This is the weather cover over a drone's satellite receiver, the highest point of the aircraft. Signals must pass it from the whole sky, and water must stay out for years.

It stands on a flat round base, 90 mm across, and is bonded there. From the base's middle rises a ring of 85.4 mm outside diameter and 5 mm height, which centres it. The receiver inside is 68 mm across for its first 10 mm of height, then 40 x 40 mm up to 18 mm. Hooked guards stand beside it, from 54 mm off the axis. Nothing limits it above. The base has a pocket 2.5 mm wide and 1 mm deep, 44 mm from the axis, for a moulding mark if there is one.

Expect mountain sun, rain, frost to -20 °C and heat to +50 °C. We need 150 a year.

Metal and carbon would block the signal, so the cover is plastic. Of the common ones, ASA keeps its toughness in strong sun without paint.

I mould it, even at 150 a year. A plain cup needs only a simple two-plate tool, and comes out with a dense, smooth skin that holds water out. A powder print would need sealing.

The wall is 2 mm throughout, sides and top, so that it cools evenly and looks the same to the aerial in every direction. The rim is 90 mm outside, level with the base, and 86 mm inside, which leaves 0.3 mm for glue round the ring. The sides lean in by 2°, so that the part leaves the tool, and the gap is still 0.13 mm at the ring's top.

At 36 mm high it has 16 mm of air over the receiver. The top edge is rounded to 6 mm, so it sheds water and doesn't catch. The gate is on the rim's face, where its mark goes into the base's pocket.

The model, in CadQuery:

```python
"""Radome."""

import math
import cadquery as cq

PUCK_D = 90
PUCK_H = 40
PUCK_WALL = 2
PUCK_EDGE = 6
CRADLE_T = 4
PUCK_DRAFT = 2


def radome_body(wall=0):
    """Its outside, or the room within a wall."""
    r, height = PUCK_D / 2 - wall, PUCK_H - CRADLE_T - wall
    top_r = r - height * math.tan(math.radians(PUCK_DRAFT))
    return (
        cq.Workplane("XZ")
        .polyline([(0, 0), (r, 0), (top_r, height), (0, height)])
        .close()
        .revolve(360, (0, 0, 0), (0, 1, 0))
        .faces(">Z")
        .edges()
        .fillet(PUCK_EDGE - wall)
    )


def make_radome():
    return radome_body().cut(radome_body(PUCK_WALL))


result = make_radome()
```
